People in the home look at this cover: it encloses the cameras in a robot's head and moves with them, 20° up, 60° down and 25° over to each side. From the head's pitch axis (x left, y back, z up), it is held on two side wings with outer faces at x = ±87 and M3 threads at y = -9, z = 98 and y = 3, z = -14. Four lenses of 33 mm end at y = -119, at x = ±40, z = 112 and x = ±54, z = 32; an all-round camera, 36 mm wide from y = -57 to 49, rises through the top; and the neck's hood, 104 mm wide and reaching y = 114 and z = 46, stays behind as the head nods. It carries only its own weight and knocks, goes on from above once the cameras are fitted, and two are made a year.

Two shells a year don't pay for a mould, and the faceted form with inner pillars would need several slides. So it is sintered in PA12, filled and painted, with 2.5 mm walls.

It is one piece, 206 mm wide and about 226 deep. The underside is open over 180 mm, so it drops on over the cameras. The side cheeks hang lower, past the lower pair of screws to about z = -43. Four 9 mm pillars run in to the wings, bored 6.2 mm, so the screw heads lie deep below the surface on a 3 mm floor.

The eye openings are 30 mm, so their rims cover the edges of the 33 mm lenses. The crown has a slot of 38 by 108 mm, 1 mm clear of the all-round camera. At the back a notch, 180 mm wide at its foot and reaching up to z = 88, gives the hood room as the head tips.

CAD program (FreeCAD, mm):

```python
"""Head shell."""

import math
import FreeCAD as App
import Part
from FreeCAD import Vector

SIDES = (1, -1)  # left, right
THIN = 2.5
HEAD_SIDE = [(-128, 137, 5), (-124, 2, 14), (-20, -38, 60), (50, -44, 40), (98, -16, 30), (98, 141, 26)]  # backward and up from the pitch axis
HEAD_X, CROWN_X, HEAD_BEVEL_Z = 103, 84, 118
EYES, EYE_D = [(40, 112), (54, 32)], 30
CROWN_SLOT = (-58, 50, 19)  # front, rear, half width
HOOD_X = 52
WING_X = 87
X, Y, Z = Vector(1, 0, 0), Vector(0, 1, 0), Vector(0, 0, 1)
PLANES = {"x": App.Rotation(Vector(1, 1, 1), 120), "y": App.Rotation(X, 90), "z": App.Rotation()}
AXES = {"x": X, "y": Y, "z": Z}


def outline(corners, inset=0.0):
    """A face from corners (u, v) or (u, v, radius), drawn `inset` further in."""
    points = [Vector(c[0], c[1], 0) for c in corners]
    turn = math.copysign(1, sum(a.cross(b).z for a, b in zip(points, points[1:] + points[:1])))
    arcs = []
    for k, corner in enumerate(corners):
        before = (points[k] - points[k - 1]).normalize()
        after = (points[(k + 1) % len(points)] - points[k]).normalize()
        half, side = before.getAngle(after) / 2, math.copysign(1, before.cross(after).z)
        toward = (after - before).normalize()
        tip = points[k] + toward * (side * turn * inset / math.cos(half))
        r = max(corner[2] - side * turn * inset, 0.5) if len(corner) > 2 and corner[2] else 0
        reach = r * math.tan(half)
        arcs.append((tip - before * reach, tip + toward * (r * (1 / math.cos(half) - 1)), tip + after * reach))
    edges = []
    for (start, middle, end), following in zip(arcs, arcs[1:] + arcs[:1]):
        if (end - start).Length > 1e-6:
            edges.append(Part.Arc(start, middle, end).toShape())
        if (following[0] - end).Length > 1e-6:
            edges.append(Part.LineSegment(end, following[0]).toShape())
    return Part.Face(Part.Wire(edges))


def rect(u0, u1, v0, v1, r=0):
    return [(u0, v0, r), (u1, v0, r), (u1, v1, r), (u0, v1, r)]


def both_sides(half):
    """Corners of the right half, and their mirror image."""
    return half + [(-c[0], *c[1:]) for c in reversed(half) if c[0]]


def prism(corners, axis, start, end, inset=0.0):
    """That outline across x (in y, z), y (in x, z) or z (in x, y), from start to end."""
    face = outline(corners, inset)
    face.Placement = App.Placement(AXES[axis] * start, PLANES[axis])
    return face.extrude(AXES[axis] * (end - start))


def rods(places, d, start, length):
    """Cylinders along each place's direction, beginning `start` out from it."""
    return [Part.makeCylinder(d / 2, length, point + way * start, way) for point, way in places]


# Places on the faces at +-x, looking outward
HEAD_POSTS = [(Vector(side * WING_X, y, z), X * side) for side in SIDES for y, z in [(-9, 98), (3, -14)]]
POST_D, POST_BORE, POST_HOLE, POST_FLOOR = 9, 6.2, 3.6, 3


def head_skin(wall=0.0):
    """About the neck's pitch axis, looking straight ahead."""
    skin = prism(HEAD_SIDE, "x", -HEAD_X - 5, HEAD_X + 5, wall)
    skin = skin.common(prism(both_sides([(HEAD_X - 10, -60), (HEAD_X, 20, 100), (HEAD_X, HEAD_BEVEL_Z, 8), (CROWN_X - 8, 146)]), "y", -140, 110, wall))
    skin = skin.common(prism(both_sides([(CROWN_X + 4, -134), (HEAD_X + 3, -116), (HEAD_X + 3, 66), (CROWN_X - 4, 104)]), "z", -60, 150, wall))
    return skin


front, rear, slot = CROWN_SLOT

# The room inside, open underneath; pillars run in to the frame at the posts
room = head_skin(THIN)
room = room.fuse(prism([(-120, -60), (-120, 12), (88, 2), (88, -60)], "x", -HEAD_X + 13, HEAD_X - 13))
for pillar in rods(HEAD_POSTS, POST_D, 0, 140):
    room = room.cut(pillar)
shell = head_skin().cut(room)

# Each pillar is bored for its screw
for hole in rods(HEAD_POSTS, POST_BORE, POST_FLOOR, 140) + rods(HEAD_POSTS, POST_HOLE, 0, POST_FLOOR):
    shell = shell.cut(hole)

shell = shell.cut(prism(both_sides([(62, -20), (36, 22, 20)]), "y", -140, -100))  # the arch under the face
shell = shell.cut(prism(both_sides([(HEAD_X - 13, -60), (HEAD_X - 13, 0), (HOOD_X + 14, 88, 20)]), "y", 60, 120))  # room for the hood
for eye in rods([(Vector(side * x, -140, z), Y) for x, z in EYES for side in SIDES], EYE_D, 0, 26):
    shell = shell.cut(eye)
shell = shell.cut(prism(rect(-slot, slot, front, rear, slot - 1), "z", 125, 150))

result = shell.removeSplitter()
Part.show(result)
```
